Job: carry the middle of a pump's rubber diaphragm from below and pass its load to the connecting rod. Datum is the face that touches the rubber.

Above the rubber lies a clamping disc 34 mm across. Its M5 screw comes down through the middle, and the screw's 10 mm shoulder must tighten on your face. The rod's end, 14 x 12 mm, with a 10 mm shim on it, sits 7 mm below the datum. The same screw goes on into the rod.

The diaphragm pulls with up to 158 N, 22 times a second, and the rubber outside the clamp swings 5 mm. Everything moves in a 58 mm opening. A fitter has to hold the disc against turning from the side, below the rubber. Plan for 2,000 a year.

I turn this disc from 6061-T6, light because it is shaken 22 times a second. The flange is 34 mm across, to match the clamp above, and 3.5 mm thick. Its upper edge is rounded by 1.5 mm, since the rubber bends over it at every stroke.

Below it a 16 mm hub makes up the 7 mm to the rod. Two flats, 13 mm apart, are milled on the hub for a thin spanner.

Worst case, the whole 158 N acts at the rim, 10.5 mm outside the flats. Spread round a 13 mm circle, that bends the flange with 158 x 10.5 / 41 = 40 N mm per mm, or 6 x 40 / 3.5² = 20 MPa, which is low for this alloy.

The centre hole is threaded M5 right through, so the screw clamps the rubber as a unit on the bench before it goes into the rod.

The part in CadQuery (millimetres):

```python
"""Support disc."""

import cadquery as cq

CASE = 80
HEAD_SUNK = 1.5
ROD_L = 31
SHIM = 0.5  # chosen at assembly for 0.5 between clamping disc and head
DISC_R, DISC_H, DISC_EDGE, DISC_FLATS = 17, CASE / 2 - HEAD_SUNK - ROD_L - SHIM, 1.5, 13

SUPPORT_HUB, SUPPORT_T = 8, 3.5

disc = cq.Workplane("XY").circle(DISC_R).extrude(-SUPPORT_T).edges(">Z").fillet(DISC_EDGE)
hub = cq.Workplane("XY", origin=(0, 0, -SUPPORT_T)).circle(SUPPORT_HUB).extrude(-(DISC_H - SUPPORT_T))
flats = (
    cq.Workplane("XY", origin=(0, 0, -SUPPORT_T))
    .rarray(DISC_FLATS + 4, 1, 2, 1)
    .rect(4, 2 * SUPPORT_HUB)
    .extrude(-DISC_H)
)  # for a spanner, through the crankcase's open end

result = (
    disc.union(hub.cut(flats))
    .faces(">Z")
    .workplane(origin=(0, 0, 0))
    .hole(5)  # M5
)
```
